Here is the left side panel of the open tray round the robot's tank and pump. It keeps hands and splashes out.

Datum: the robot's middle plane (x to the left), the middle axle (y to the rear), the deck's underside (z up).

Three 20 mm posts have their outer faces at x 218, at y −222, 144 and 268. Each has a 5.5 mm cross hole at z 110; the front one also has an open T-slot for M5 nuts. The rear panel leans back 8° from y 346 at z 0. Its side flange, also at x 218, has M4 nuts at y 334, z 24 and y 342, z 77. In front, the tray must close up to a column whose flank is at x 135 and whose rear is at y −366.

Keep inside x 230, where the steering heads rise, behind y −373, where a lamp sits, and below z 154, where a door slides out.

There is no load but knocks. Wet, outdoors. Fifty a year.

A single bend does the job. The panel is 2 mm 5052, laser-cut with all its holes, folded once and powder coated; a mould would never pay for 50 a year.

It lies flat on the posts, so its outside is at x 220, 10 mm clear of the steering heads. At the front it turns inward and runs to x 137, which closes the tray to within 2 mm of the column. That return also stiffens the 144 mm that stand forward of the first post's screws. Its face at y −366 leaves 7 mm to the lamp.

The rear edge is cut at 8°, from y 346 at the foot to 367 at the top, to follow the leaning rear panel. The panel is 150 mm high and stays 4 mm under the door's path.

Three 5.5 mm holes match the posts. A fourth, at z 17 on the front post, holds the lower edge near the overhang with a slot nut. Two 4.5 mm holes meet the rear panel's nuts.

CAD program (CadQuery, mm):

```python
"""Tray side left."""

import math
import cadquery as cq

CLEAR = {3: 3.4, 4: 4.5, 5: 5.5, 6: 6.6, 8: 9}  # ISO 273 medium
THIN = 2
THICK = 3
TUBE = 25
FRAME_Z = 300
DECK_Z = FRAME_Z + TUBE + THICK  # top face
TRAY_HALF, TRAY_FRONT, TRAY_REAR, TRAY_H, TRAY_RAKE, TRAY_RETURN_X = 220, -366, 346, 150, 8, 137
REAR_SCREW_IN = 15
REAR_SCREW_ZS = (22, 76)
POST_YS = (-222, 144, 268)
PANEL_SCREW_ZS = (435, 342)

REAR_PLANE = cq.Location((0, TRAY_REAR, 0), (1, 0, 0), -TRAY_RAKE)  # from the tray's lower edge

rake = TRAY_H * math.tan(math.radians(TRAY_RAKE))
bend = 2 * THIN  # outside radius; the inside radius is one thickness

panel = (
    cq.Workplane("XY")
    .moveTo(TRAY_RETURN_X, TRAY_FRONT)
    .lineTo(TRAY_HALF - bend, TRAY_FRONT)
    .tangentArcPoint((TRAY_HALF, TRAY_FRONT + bend), relative=False)
    .lineTo(TRAY_HALF, TRAY_REAR + rake)
    .lineTo(TRAY_HALF - THIN, TRAY_REAR + rake)
    .lineTo(TRAY_HALF - THIN, TRAY_FRONT + bend)
    .tangentArcPoint((TRAY_HALF - bend, TRAY_FRONT + THIN), relative=False)
    .lineTo(TRAY_RETURN_X, TRAY_FRONT + THIN)
    .close()
    .extrude(TRAY_H)
)

raked_end = (
    cq.Workplane("YZ")
    .polyline([(TRAY_REAR, 0), (TRAY_REAR + rake, 0), (TRAY_REAR + rake, TRAY_H)])
    .close()
    .extrude(TRAY_HALF)
)

panel_screws = [(y, PANEL_SCREW_ZS[0]) for y in POST_YS] + [(POST_YS[0], PANEL_SCREW_ZS[1])]
panel_holes = (
    cq.Workplane("YZ")
    .pushPoints([(y, z - DECK_Z + THICK) for y, z in panel_screws])
    .circle(CLEAR[5] / 2)
    .extrude(TRAY_HALF)
)

rear_holes = (
    cq.Workplane("YZ")
    .pushPoints([(REAR_PLANE * cq.Location((0, -REAR_SCREW_IN, z))).toTuple()[0][1:] for z in REAR_SCREW_ZS])
    .circle(CLEAR[4] / 2)
    .extrude(TRAY_HALF)
)

result = panel.cut(raked_end).cut(panel_holes).cut(rear_holes)
```
